A robot's bumper is a floating ring made of two halves. This piece ties one half together just under the top of its plastic skirt. Coordinates are from the robot's middle; the half faces −y.
- It joins two upright aluminium bands, one round each corner. Their inner faces run at y −446 from |x| 94 to 189, slope to (±374, −409) with a 26 mm corner, and run back along x ±374 to y −1.5.
- Between the bands, the skirt's inner face is at y −428.
- M6 screws from above hold the skirt at (±123, −419) and (±333, −384), and the splice bars to the other half at (±365, −20) and (±365, −90). Nobody can reach underneath.
- The robot's body stands at y −344 for |x| under 145, at y −315 beyond that, with touch strips on its corners that reach (±309, −324), and at x ±336. It comes 30 mm closer in y and 6 mm in x.
- Two round junction boxes, 28 mm across, hang from the skirt at (±181, −383) and reach down past this piece.
- Hits of up to 400 N, from any horizontal direction.
- 100 a year.

Hits come in the horizontal plane, so a flat sheet lying in that plane is the stiffest use of metal. It is 3.04 mm 5052-H32, laser-cut, TIG-welded between the bands and powder-coated with them.

The outer edge follows the bands' inner faces and steps back to y −428 in the middle, behind the skirt. The inner edge leaves the body its room to move. Along the sides it runs at x ±352, where the body comes to 342. In front it runs at y −400, 3 mm clear of the junction boxes, and falls back to −357 toward the corners, so the web is widest where the ring turns. The middle strip is 28 mm wide and each side leg 22.

The screws can't be countered from below, and 3 mm of soft aluminium is thin for an M6 thread. So eight 8.7 mm holes take self-clinching nuts. They are drilled, since such a nut needs a clean, round hole.

The model, in build123d:

```python
"""Top web. Welded between two bands; the skirt, at the dished screw seats in its top, and the splice bars are screwed to it. z = 0 is its top face."""

from build123d import *

SHEET = 3.04
WALL = 3
CLINCH = {5: (6.4, 8.7, 2), 6: (8.7, 11, 4)}  # self-clinching nuts: hole, body, height
BUMPER_CORNER_R = 32
BUMPER_GAP = 3
BUMPER_X, BUMPER_Y, BUMPER_KNEE_X, BUMPER_CORNER_Y, NOTCH_X, NOTCH_Y = 380, -452, 190, -414, 82, -431
OPENING_Y = -357
DISH_AT = [(s * x, y) for x, y in ((123, -419), (333, -384)) for s in (1, -1)]
BAND_FROM = 94
TOP_WEB_X = 352
TOP_WEB_Y = -400
SPLICE_X = 365
SPLICE_SCREW_Y = (-20, -90)


def mirrored(half):
    """A whole outline from its +x half."""
    return [*half, *[(-x, y, *r) for x, y, *r in half[::-1]]]


def outline(points, plane=Plane.XY):
    """A polygon of (x, y) or (x, y, corner radius)."""
    with BuildSketch() as sketch:
        turn = sum(a[0] * b[1] - a[1] * b[0] for a, b in zip(points, [*points[1:], points[0]]))
        Polygon(*[p[:2] for p in (points if turn > 0 else points[::-1])], align=None)
        for x, y, radius in (p for p in points if len(p) > 2):
            fillet(sketch.vertices().sort_by_distance((x, y, 0))[0], radius)
    return plane * sketch.sketch


def circles(points, diameter, plane=Plane.XY):
    with BuildSketch() as sketch:
        with Locations(*points):
            Circle(diameter / 2)
    return plane * sketch.sketch


def shifted(points, distance, closed=False):
    """The polyline that lies distance to the left of points."""
    spots, out = [Vector(*p[:2]) for p in points], []
    for k, spot in enumerate(spots):
        ways = [spot - spots[k - 1]] * (closed or k > 0) + [spots[(k + 1) % len(spots)] - spot] * (closed or k < len(spots) - 1)
        first, last = (Vector(-w.Y, w.X).normalized() for w in (ways[0], ways[-1]))
        moved = spot + (first + last) * (distance / (1 + first.dot(last)))
        out.append((moved.X, moved.Y))
    return out


def pierce(sketch, reach=8):
    """Cuts a sketch through the wall that it lies on."""
    extrude(sketch, reach, both=True, mode=Mode.SUBTRACT)


BUMPER_EDGE = [(NOTCH_X - 1, NOTCH_Y, -4), (NOTCH_X, BUMPER_Y, 9), (BUMPER_KNEE_X, BUMPER_Y, 200), (BUMPER_X, BUMPER_CORNER_Y, BUMPER_CORNER_R)]  # a negative radius is hollow
SPLICE_SCREWS = mirrored([(SPLICE_X, y) for y in SPLICE_SCREW_Y])


def band_line(inset):
    """From the notch round a corner to the end of a leg, inset from the bumper's top edge."""
    knee, corner = BUMPER_EDGE[2:]
    start, first, second, end = shifted([(BAND_FROM, BUMPER_Y), knee, corner, (BUMPER_X, -BUMPER_GAP / 2)], inset)
    return [start, (*first, knee[2] - inset), (*second, corner[2] - inset), end]


BAND_IN = band_line(WALL + SHEET)
WEB_EDGE = [(BAND_FROM - 6, NOTCH_Y + WALL, 2), (BAND_FROM - 6, BAND_IN[0][1], 2), *BAND_IN[1:]]

with BuildPart() as web:
    extrude(outline(mirrored([*WEB_EDGE, (TOP_WEB_X, -BUMPER_GAP / 2), (TOP_WEB_X, OPENING_Y, 30), (290, OPENING_Y - 8, 30), (215, TOP_WEB_Y, 30)])), -SHEET)
    pierce(circles(DISH_AT + SPLICE_SCREWS, CLINCH[6][0]))

result = web.part
```
